This part carries one of two coils on the U-shaped core of a small 230 V motor. The coil has 3,000 turns of 0.112 mm wire and takes 115 V. All of it is later cast in resin. The material must be flame-retardant and stand soldering at the pins.

Datum is the yoke's inner face, with heights from the core's mid-plane. The leg is 9.5 mm wide and up to 22.8 mm high, and 18 mm of it is free. The other leg, with the same bobbin, is 22.1 mm away between centres. The yoke is as high as the leg. Free height is 19 mm below the mid-plane and 25 mm above.

Provide upright places for three pins of 1.6 mm, pressed in 3.2 mm deep: start, finish and a tie point. 200,000 a year.

Flame-retardant PA6 takes the soldering heat and moulds in thin walls.

The bore is 9.9 × 23.2 mm at its tight end, which clears the highest core, and opens toward the yoke by 0.6 degrees. Over a length of 16.5 mm, two flanges of 1.2 mm leave 14.1 mm for wire. The turns need 3,000 × 0.112² = 38 mm2. A winding 4.15 mm deep offers 58 mm2, enough for enamel and loose layers. The flanges are 21.5 mm wide, so the two bobbins stand 0.6 mm apart.

Three blocks, 4.2 mm square and 7 mm apart, sit on the upper edge of the yoke-side flange and overhang the yoke, clear of the winding. Their holes are 1.55 mm wide for a press fit and 3.5 mm deep. A 1 mm slot in the flange leads the starting wire down to the first layer, so it does not cross the others.

The part in FreeCAD (millimetres):

```python
"""Bobbin."""

import math

import FreeCAD as App
import Part
from FreeCAD import Vector

DRAFT = 0.6
SHEET = 0.5
SHEETS = 44
LEG_W = 9.5
BOBBIN_L = 16.5
BOBBIN_WALL = 1.15
BOBBIN_RIM = 6
BOBBIN_PLAY = 0.2
STACK_PLAY = 0.4
TERMINAL_D = 1.6
TERMINAL_IN = 3.5
TERMINAL_X = 1.3
TERMINAL_PITCH = 7
BLOCKS = 3
BLOCK_W = 4.2
BLOCK_H = 4.6
CORE_H = SHEET * SHEETS
PACK_H = CORE_H + 2 * STACK_PLAY  # the highest pack, with its coat and dimples; a sheet more or less makes up for the strip's tolerance
BOBBIN_TOP = PACK_H / 2 + BOBBIN_RIM


def rectangle(width, height, z):
    x, y = width / 2, height / 2
    return Part.makePolygon(
        [Vector(-x, -y, z), Vector(x, -y, z), Vector(x, y, z), Vector(-x, y, z), Vector(-x, -y, z)]
    )


def drafted_block(origin, width, height, length, draft):
    # a positive draft narrows the block away from its origin
    change = 2 * abs(length) * math.tan(math.radians(draft))
    start = rectangle(width, height, 0)
    end = rectangle(width - change, height - change, length)
    return Part.makeLoft([start, end], True, True).translated(origin)


def bobbin_body():
    # x = 0 on the face that meets the yoke; the leg runs along x
    body = drafted_block(
        Vector(-BOBBIN_L / 2, 0, 0),
        BOBBIN_L - 1,
        LEG_W + 2 * BOBBIN_WALL + 0.5,
        PACK_H / 2 + BOBBIN_WALL + 0.2,
        DRAFT,
    )
    for x in (-BOBBIN_L + 0.6, -0.6):
        body = body.fuse(
            drafted_block(Vector(x, 0, 0), 1.2, LEG_W + 2 * BOBBIN_RIM, BOBBIN_TOP, DRAFT)
        )
    body = body.removeSplitter()
    body = body.fuse(body.mirror(Vector(0, 0, 0), Vector(0, 0, 1)))

    # terminal blocks: the coil's start, its finish, and a tie point
    for i in range(BLOCKS):
        y = (i - (BLOCKS - 1) / 2) * TERMINAL_PITCH
        body = body.fuse(
            drafted_block(Vector(TERMINAL_X, y, BOBBIN_TOP), BLOCK_W, BLOCK_W, -BLOCK_H, -DRAFT)
        )
    body = body.removeSplitter()

    # a slot leads the start down to the first layer
    slot = drafted_block(
        Vector(0, -TERMINAL_PITCH / 2, PACK_H / 2 + BOBBIN_WALL + 0.4),
        BLOCK_W,
        1,
        BOBBIN_RIM,
        -DRAFT,
    )
    return body.cut(slot)


def bobbin_bore():
    # runs 1 mm out past the yoke face
    bore = drafted_block(
        Vector(0, 0, 0),
        PACK_H + 2 * BOBBIN_PLAY,
        LEG_W + 2 * BOBBIN_PLAY,
        BOBBIN_L + 1,
        -DRAFT,
    )
    bore = bore.rotated(Vector(0, 0, 0), Vector(0, 1, 0), 90)
    return bore.translated(Vector(-BOBBIN_L, 0, 0))


terminal_holes = [
    Part.makeCylinder(
        (TERMINAL_D - 0.05) / 2,
        TERMINAL_IN,
        Vector(TERMINAL_X, (i - (BLOCKS - 1) / 2) * TERMINAL_PITCH, BOBBIN_TOP),
        Vector(0, 0, -1),
    )
    for i in range(BLOCKS)
]

result = bobbin_body().cut(bobbin_bore()).cut(terminal_holes).removeSplitter()
Part.show(result)
```
